A small worm of hardened steel in a prosthetic finger needs a fixed bearing at its motor end, with the drive shaft passing through the middle. Datum: the housing wall's face toward the worm.

- The wall has a 4.00 mm bore, 1.65 mm deep, which then opens to 5 mm toward the motor.
- The gearhead's nose ends 3.15 mm behind the datum and must not be touched.
- A 0.5 mm thrust washer, bore 4.1 mm, lies on the datum face, followed by 0.05 mm of float.
- The worm's end has a 4 mm bore, 1.6 mm deep. Its floor must stay clear, since the washers alone set the float.
- The 2 mm shaft turns with the worm and must run free.
- Load: up to 140 N sideways for about a second, at 333 rpm at most, in PTFE grease.
- It must not creep toward the worm.
- Quantity: 200 a year.

Hardened steel turns on this piece under grease, slowly and in short bursts, so I choose phosphor bronze and turn it from bar in one piece.

The seat is 4.02 mm, a press fit of 0.02 mm in the wall. Behind it a 4.7 mm head, 1 mm long, stops on the wall's step. It sets the depth when the piece is pressed home and keeps it from creeping toward the worm. Half a millimetre stays free in front of the gearhead's nose.

The running pin is 3.97 mm across and 1.9 mm long, which ends 0.25 mm short of the floor of the worm's bore. Less its 0.2 mm edge chamfer, about 1.15 mm of it carries the worm: 140 N / (3.97 × 1.15) = 31 MPa. A 2.2 mm bore clears the shaft by 0.1 mm all round and leaves a wall of nearly 0.9 mm.

The part in CadQuery (millimetres):

```python
"""Quill."""

import cadquery as cq

WORM_L = 5.6
MOTOR_X = 8
NOSE_PITCH = 0.5
NOSE_TAP = 2.25
RUNNING_PLAY = 0.03
JOURNAL_D, JOURNAL_L, JOURNAL_EDGE, TIP_GAP = 4, 1.6, 0.2, 0.25  # the bore in each end of the worm, whose floor no journal reaches
AXLE_HEAD_D = 4.7
QUILL_BORE = 2.2
SEAT_GRIP = 0.02
QUILL_STEP = MOTOR_X - NOSE_TAP - 1.5 * NOSE_PITCH
QUILL_HEAD_L = 1
WASHER_T = 0.5
END_FLOAT = 0.05
POCKET_L = WORM_L + 2 * (WASHER_T + END_FLOAT)
QUILL_SEAT_L = QUILL_STEP - POCKET_L / 2
AXLE_PIN_L = WASHER_T + END_FLOAT + JOURNAL_L - TIP_GAP
seat_l = QUILL_SEAT_L
head_l = QUILL_HEAD_L
bore = QUILL_BORE

axle = (
    cq.Workplane("XY", origin=(0, 0, -seat_l - head_l))
    .circle(AXLE_HEAD_D / 2)
    .extrude(head_l)
    .faces(">Z")
    .workplane()
    .circle((JOURNAL_D + SEAT_GRIP) / 2)
    .extrude(seat_l)
    .faces(">Z")
    .workplane()
    .circle((JOURNAL_D - RUNNING_PLAY) / 2)
    .extrude(AXLE_PIN_L)
    .faces(">Z")
    .edges()
    .chamfer(JOURNAL_EDGE)
    .faces(">Z")
    .workplane()
    .hole(bore)
)

result = axle
```
